The head pad of our ear muffs has to stay on the spring band without clips. Please design the piece that lies over the top of the band and holds the pad up against it.

All sizes are from the top face of the pad's film base (PVC). That face follows an arc of 79 mm radius, 51° each way from the top, then straight runs sloping down at 51°. The base is 43 mm wide and ends 33.5 mm down each run; leave its last 10 mm free.

Along the arc the band is 30 mm wide, and 4 mm thick in the middle, from where its top and bottom faces each taper by 1° to the edges. It narrows to 24 mm over the first 20 mm of each straight run. The finished pad is drawn on over one leg, 24 × 3.4 mm with a stop 1.2 mm high, and must then sit snugly at the crown. It flexes with the band. Yearly need: 300,000.

Welded to the base along both edges, a thin cover turns the pad into a sleeve. PVC film welds to the PVC base and flexes with the band, so the piece is vacuum formed from 0.4 mm PVC sheet over a rib of the band's section.

Its inside follows the band's top face without clearance, which keeps the pad from wandering at the crown. The leg is 6 mm narrower, which gives the film slack to ride over the leg's stop.

From the band's 30 mm width the sides slope out to 38 mm, so the film lifts off the rib. Flat flanges 2.5 mm wide then reach the edge of the base for the weld.

Both ends are cut in one level plane, which a knife can do in a single pass. On the sloping runs that leaves about 14 mm of the base free at each end.

The part in CadQuery (millimetres):

```python
"""Pad backing. Film over the band: with the base, it makes the pad a sleeve.

The origin is the centre of the crown's arc, z up; the base's top face lies 79 mm from it.
"""

import math
import cadquery as cq

CROWN_R = 81
CROWN_ANGLE = 51
FLANK = 28
CROWN_T = 4
BAND_DRAFT = 1
CROWN_W = 30
FILM, SEAM_W = 0.3, 1.5
BASE_T = 0.5
SEAM_R = CROWN_R - CROWN_T / 2 - BASE_T
PAD_W = 40
BACKING_RUN = 22


def tan(angle):
    return math.tan(math.radians(angle))


def on_flank(radius, run):
    """The point (x, z) at the end of the crown's arc, and then a run down its tangent."""
    a = math.radians(CROWN_ANGLE)
    return (
        radius * math.sin(a) + run * math.cos(a),
        radius * math.cos(a) - run * math.sin(a),
    )


BACKING_LINE = [(x, BASE_T + y) for x, y in ((0, CROWN_T), (CROWN_W / 2, CROWN_T - CROWN_W / 2 * tan(BAND_DRAFT)), (PAD_W / 2 - 1, 0), (PAD_W / 2 + SEAM_W, 0))]


def along_arch(points, run):
    """A section (x across the band, y = 0 on the base's underside, BASE_T below its top face), swept over the crown and a run down both flanks."""
    x, z = on_flank(SEAM_R, 0)
    down_x, down_z = on_flank(0, 1)
    plane = cq.Plane(origin=(x, 0, z), xDir=(0, 1, 0), normal=(down_x, 0, down_z))
    section = cq.Workplane(plane).polyline(points).close()
    flank = section.extrude(run)
    crown = (
        cq.Workplane(plane)
        .polyline(points)
        .close()
        .revolve(2 * CROWN_ANGLE, (0, -SEAM_R, 0), (-1, -SEAM_R, 0))
    )
    return crown.union(flank).union(flank.mirror("YZ"))


full_line = [(-x, y) for x, y in reversed(BACKING_LINE[1:])] + BACKING_LINE
backing = along_arch(full_line + [(x, y + FILM) for x, y in reversed(full_line)], FLANK)

# only what lies above the end of the backing's run stays
end_z = on_flank(SEAM_R + CROWN_T, BACKING_RUN)[1]
backing = backing.intersect(
    cq.Workplane("XY", origin=(0, 0, end_z)).box(
        4 * CROWN_R, 2 * PAD_W, 2 * CROWN_R, centered=(True, True, False)
    )
)

result = backing
```
